When a 600 A, 240 V switch opens, its blade draws an arc between two parallel side walls, and this part is one of those walls: it confines the arc and carries one side of a stack of steel plates. Seen square to the wall, from the shaft's axis, the six plates lie parallel to a line at 20°, the first on that line and the others at 9 mm steps above it; each spans 92 to 126 mm along the line and has a tab 16 mm long, 2 mm thick and 2 mm deep, centred at 110 mm. The contact fingers stand at x = 63 to 107, y = -53 to 23, 5 mm rivets cross at (120, -42), (120, -14) and (112, 79), and a cover leaves room from x = 57 to 135 and up to y = 100; the plug needs six, or 2,400 a year, for a 40 °C room.

The wall stands beside an arc, so it has to insulate and must not form a conducting track. GPO-3, a glass-polyester laminate, suits that. It is cut on a router, because a laser would leave charred edges that carry current.

Six slots take the plates' tabs. They are 2.2 mm wide for 2 mm tabs, and 17.6 mm long because the cutter leaves round ends. Between them 6.8 mm of laminate remains. The sheet is 2 mm thick, so the tabs end flush with its outer face.

The outline runs from x = 66 to 134 and from y = -53 to 98. The upper part reaches past the plates on every side, so an arc at their edges still has a wall beside it, and it stays 2 mm below the cover's roof. The lower part flanks the fingers and reaches the two rivets beside them. The third rivet, at (112, 79), holds the far end of the stack. Corners are rounded to 4 mm.

The model, in FreeCAD:

```python
"""Chute cheek."""

import FreeCAD as App
import Part
from FreeCAD import Vector

RIVET_HOLE = 5.1
ROOT = -53
CHUTE_T = 2
BLOCK_X = 120
ARC_PLATES = [
    App.Placement(Vector(0, 0, 0), App.Rotation(Vector(0, 0, 1), 20))
    * App.Placement(Vector(110, 9 * n, 0), App.Rotation())
    for n in range(6)
]
CHUTE_RIVETS = [(BLOCK_X, -42), (BLOCK_X, -14), (112, 79)]


def circles(d, points):
    return [Part.makeCylinder(d / 2, CHUTE_T, Vector(x, y, 0)) for x, y in points]


def slot(length, width):
    """Slot along x, centred on the origin; length is between the arc centres."""
    x, r = length / 2, width / 2
    wire = Part.Wire([
        Part.LineSegment(Vector(-x, -r, 0), Vector(x, -r, 0)).toShape(),
        Part.Arc(Vector(x, -r, 0), Vector(x + r, 0, 0), Vector(x, r, 0)).toShape(),
        Part.LineSegment(Vector(x, r, 0), Vector(-x, r, 0)).toShape(),
        Part.Arc(Vector(-x, r, 0), Vector(-x - r, 0, 0), Vector(-x, -r, 0)).toShape(),
    ])
    return Part.Face(wire).extrude(Vector(0, 0, CHUTE_T))


points = [(66, ROOT), (129, ROOT), (129, 0), (134, 30), (124, 86), (100, 98), (66, 98)]
outline = Part.makePolygon([Vector(x, y, 0) for x, y in points + points[:1]])
piece = Part.Face(outline).extrude(Vector(0, 0, CHUTE_T))

# upright edges only
corners = [e for e in piece.Edges if abs(e.CenterOfMass.z - CHUTE_T / 2) < 1e-6]
piece = piece.makeFillet(4, corners)

slots = [slot(15.4, CHUTE_T + 0.2).transformed(p.toMatrix()) for p in ARC_PLATES]
piece = piece.cut(slots + circles(RIVET_HOLE, CHUTE_RIVETS))

result = piece
Part.show(result)
```
